At the tip of each leg of a pallet stacker, two load rollers sit in a rocker that tilts with the floor. This part is the rocker's pivot. Distances are from the leg's centre plane, the same on both sides.

- Rocker plates: from 36 to 44 mm, hole 16 mm, reamed.
- Leg cheeks: from 44.5 to 59.5 mm, hole 16 mm, reamed in line.
- Rollers: 80 mm in diameter, out to 35 mm, with their axes 44 mm before and behind the pivot and 22 mm below it. The pin passes between them.
- Load: up to 11 kN upward from the floor, shared by both sides.
- Motion: about 5 degrees each way, slowly, at every floor joint.
- The lowered fork's side walls are at 75 mm, and nothing may touch them.
- Wet floors and dirt. The rollers are changed on site, so the pivot must come out without a press.
- 1600 a year.

Each end carries 5.5 kN from a rocker plate to the cheek beside it, 12 mm from middle to middle. That bends the pin with 66 N m. At 15.94 mm diameter the stress is about 166 MPa, which plain C45 carries without hardening. The pressure in the 8 mm rocker plates is 5500/(8 x 16) = 43 MPa, low enough for slow tilting without a bush, as long as the pin is greased. Tilting rubs the zinc off in the holes, and a dry pin could gall or rust fast there. Pin and holes are therefore greased at assembly, at each service and whenever the rollers are changed.

With that grease, the 0.06 mm of play lets the pin slide out by hand once one retaining ring is off. A circlip groove lies just outside each cheek, with 0.3 mm to spare, where the pin carries no load.

The pin is 127.6 mm long and ends 11 mm short of the fork's walls. It clears each roller by 1.2 mm, so it can't be made much thicker. It is cut and grooved from bright bar, ground straight through and zinc-plated against wet floors. Both ends are chamfered for easy entry.

The part in CadQuery (millimetres):

```python
"""Rocker pin."""

import cadquery as cq

PIN_D = 16
PIN_PLAY = 0.06
CHEEK_T = 15
CHEEK_IN = 44.5


def circlip_groove(shaft, z):
    """DIN 471 groove (diameter, from, to) that starts at z."""
    groove, thick = CIRCLIPS[shaft][:2]
    return (groove, z, z + thick + 0.1)


def pin(half, d=PIN_D):
    """A pin with a circlip outside each of two faces at +-half."""
    groove_d, z0, z1 = circlip_groove(d, half)
    groove = (
        cq.Workplane("XY", origin=(0, 0, z0))
        .circle(d / 2 + 1)
        .circle(groove_d / 2)
        .extrude(z1 - z0)
    )
    return (
        cq.Workplane("XY")
        .circle((d - PIN_PLAY) / 2)
        .extrude(half + 4, both=True)
        .faces("<Z or >Z")
        .edges()
        .chamfer(1.0)
        .cut(groove)
        .cut(groove.mirror("XY"))
    )


CIRCLIPS = {8: (7.6, 0.8, 1.5, 3.2), 16: (15.2, 1, 2.2, 3.7), 20: (19, 1.2, 2.6, 4), 25: (23.9, 1.2, 3, 4.4)}  # DIN 471: groove, thickness, width, lug

result = pin(CHEEK_IN + CHEEK_T + 0.3)
```
